A robot's shoulder drive needs the turning face that its next link bolts to. Depths count back from that face.

- Gear ring behind: front face at 4.5 mm, outside 54.8 mm, bore 43.6 mm. It has eight 3.4 mm holes on a 49 mm circle, the first at 22.5°, and two 2.4 mm holes at 90° and 270° that lead to M2 threads.
- Next link: a 55 mm recess, 1.5 mm deep or more, and eight M3 screws of class 12.9 that pass through into the bearing behind the gear.
- The drive must hold together before that link is fitted.
- A steel tube with a 14 × 1.2 mm head and an 11.53 mm seat must stand square in the middle, its head flush.
- Gear parts that do not turn with it begin at 5.7 mm.
- Peak torque 42 N m; grease behind.
- 240 a year.

The flange must centre three things on one axis: the gear ring, the next link and the tube. I turn it from 7075-T6, which bears the screws' pressure on the 1.3 mm of metal left outside each hole.

The rim is 54.97 mm and fits the link's recess. A 43.57 mm pilot enters the gear ring by 0.8 mm and ends at 5.3 mm, so 0.4 mm is left to the gear parts that do not turn with it.

Torque passes by friction. Eight M3 screws at about 3.8 kN each, with a friction of 0.15, hold 8 × 3,800 × 0.15 × 0.0245 = 112 N m against 42. The eight 3.4 mm holes are therefore plain clearance holes.

Two countersunk M2 holes at 90° and 270° keep the drive closed on the bench, with their heads out of the link's way. The bore is 11.5 mm for a press fit of 0.03 mm, and a 14.2 mm counterbore, 1.2 mm deep, squares the tube's head.

CAD program (build123d, mm):

```python
"""Output flange 70."""

import math
from types import SimpleNamespace
from build123d import *

FIT = 0.03
CLEARANCE = {2: 2.4, 2.5: 2.9, 3: 3.4, 4: 4.5}
SUNK_HEAD = 2.24  # ISO 10642, times the thread
TUBE_HEAD = (14, 1.2)
TUBE_SEAT = 11.5
CABLE_FLAT = 3.5
PLATE_SPIGOT = 1.2
BOARD_T = 1.6
BOARD_RISE = 8.5
LEAD_RISE = 5.1


def module(dish=0, groove=0, **sizes):
    """A long motor reaches back round the rear bearing: the end plate's rim then lies dish behind plate_z, and a groove in its face takes the windings."""
    m = SimpleNamespace(dish=dish, groove=groove, **sizes)
    m.spline_z = -m.flange_t
    m.ring_z = m.spline_z - m.spline_t
    m.mount_z = m.ring_z - 0.5
    m.hat_z = m.mount_z - m.ring_w
    m.housing_z = m.hat_z - m.hat_t
    m.flat_z, m.flat_x = m.housing_z - 8, m.d / 2 - CABLE_FLAT
    m.motor_z = m.housing_z - m.wall
    m.rim_z = m.motor_z - m.stack - 2 + groove
    m.plate_z, m.groove_z = m.rim_z + dish, m.rim_z + PLATE_SPIGOT - groove
    m.board_z = m.plate_z - BOARD_RISE
    m.lead_z = m.board_z - BOARD_T - LEAD_RISE
    m.start, m.tie_start = 180 / m.count, 90 if m.count == 8 else 0
    m.mount_start = m.start if m.count == 8 else 0
    return m


M70 = module(d=70, size=17, motor=60, rotor=39.4, rotor_seat=26, stack=21, dish=1.3, groove=2.2, cup=43, race=56, flange=55, mount_circle=63.5, out_circle=49, screw=3, count=8, flange_t=4.5, spline_t=7.5,
             ring_w=10, hat_t=2.5, wall=6, lip=3, mount_length=20, out_length=22, tie_length=16, radial=16, rated=25, peak=42, amps=12)


def polar(radius, angle):
    return radius * math.cos(math.radians(angle)), radius * math.sin(math.radians(angle))


def outline(corners, plane=Plane.XY):
    """A sketch through corners (u, v) or (u, v, radius)."""
    spots, edges, ends = [Vector(*c[:2]) for c in corners], [], []
    for k, (corner, p) in enumerate(zip(corners, spots)):
        if len(corner) < 3 or not corner[2]:
            ends.append((p, p))
            continue
        a, b = (spots[k - 1] - p).normalized(), (spots[(k + 1) % len(spots)] - p).normalized()
        half, r = math.acos(a.dot(b)) / 2, corner[2]
        ends.append((p + a * (r / math.tan(half)), p + b * (r / math.tan(half))))
        edges.append(Edge.make_three_point_arc(ends[-1][0], p + (a + b).normalized() * (r / math.sin(half) - r), ends[-1][1]))
    edges += [Edge.make_line(a[1], b[0]) for a, b in zip(ends, ends[1:] + ends[:1]) if (a[1] - b[0]).length > 1e-6]
    return facing(Wire.combine(edges)[0], plane)


def facing(wire, plane):
    face = Face(wire)
    return plane * (face if face.normal_at().Z > 0 else -face)


def half_section(corners):
    """Half a turned section, to revolve about Z: corners (radius, z) or (radius, z, chamfer)."""
    spots, out = [Vector(*c[:2]) for c in corners], []
    for k, (corner, p) in enumerate(zip(corners, spots)):
        out += [p + (q - p).normalized() * corner[2] for q in (spots[k - 1], spots[(k + 1) % len(spots)])] if len(corner) > 2 else [p]
    return outline([(p.X, p.Y) for p in out], Plane.XZ)


FLIP = Rot(180, 0, 0)


def ring(circle, count, z, start=0, flip=False):
    return [Pos(*polar(circle / 2, start + 360 * k / count), z) * (FLIP if flip else Pos()) for k in range(count)]


def plain(d, depth, **more):
    return SimpleNamespace(**{"d": d, "depth": depth, "pitch": 0, "blind": False, "reamed": False, "sunk": 0, "bore": 0, "bore_depth": 0, **more})


def clear(d, depth):
    return plain(CLEARANCE[d], depth)


def countersunk(d, depth):
    return plain(CLEARANCE[d], depth, sunk=SUNK_HEAD * d)


def drilled_depth(hole):
    """How far the drill's full diameter goes."""
    return hole.depth + (round(1.7 * hole.pitch, 1) + 0.7 * hole.reamed if hole.blind else 0)


def drill(places, hole):
    r, core, deep = hole.d / 2, (hole.d - hole.pitch - 0.2 * hole.reamed) / 2, drilled_depth(hole)
    mouth = [(hole.sunk / 2, 0.5), (hole.sunk / 2, 0), (r, r - hole.sunk / 2)] if hole.sunk else [(hole.bore / 2, 0.5), (hole.bore / 2, -hole.bore_depth), (r, -hole.bore_depth)] if hole.bore else [(r, 0.5)]
    end = [(r, -hole.depth), *([(core, -hole.depth), (core, -deep)] if deep > hole.depth else []), (0, -deep - 0.36 * core)] if hole.blind else [(r, -hole.depth), (0, -hole.depth)]
    cutter = Solid.revolve(half_section([(0, 0.5), *mouth, *end]), 360, Axis.Z)
    add([place * cutter for place in places], mode=Mode.SUBTRACT)


def output_places(m, z):
    return ring(m.out_circle, m.count, z, m.start)


def flange_tie_places(m, z):
    return ring(m.out_circle, 2, z, m.tie_start)


m = M70

r, pilot, back, (head, deep) = (m.flange - FIT) / 2, (m.cup + 0.6 - FIT) / 2, m.spline_z - 0.8, TUBE_HEAD
with BuildPart() as flange:
    revolve(half_section([(head / 2 + 0.1, 0), (r, 0, 0.4), (r, m.spline_z), (pilot, m.spline_z), (pilot, back, 0.3), (TUBE_SEAT / 2, back), (TUBE_SEAT / 2, -deep, 0.3), (head / 2 + 0.1, -deep)]), Axis.Z)
    drill(output_places(m, 0), clear(m.screw, m.flange_t))
    drill(flange_tie_places(m, 0), countersunk(2, m.flange_t))

result = flange.part
```
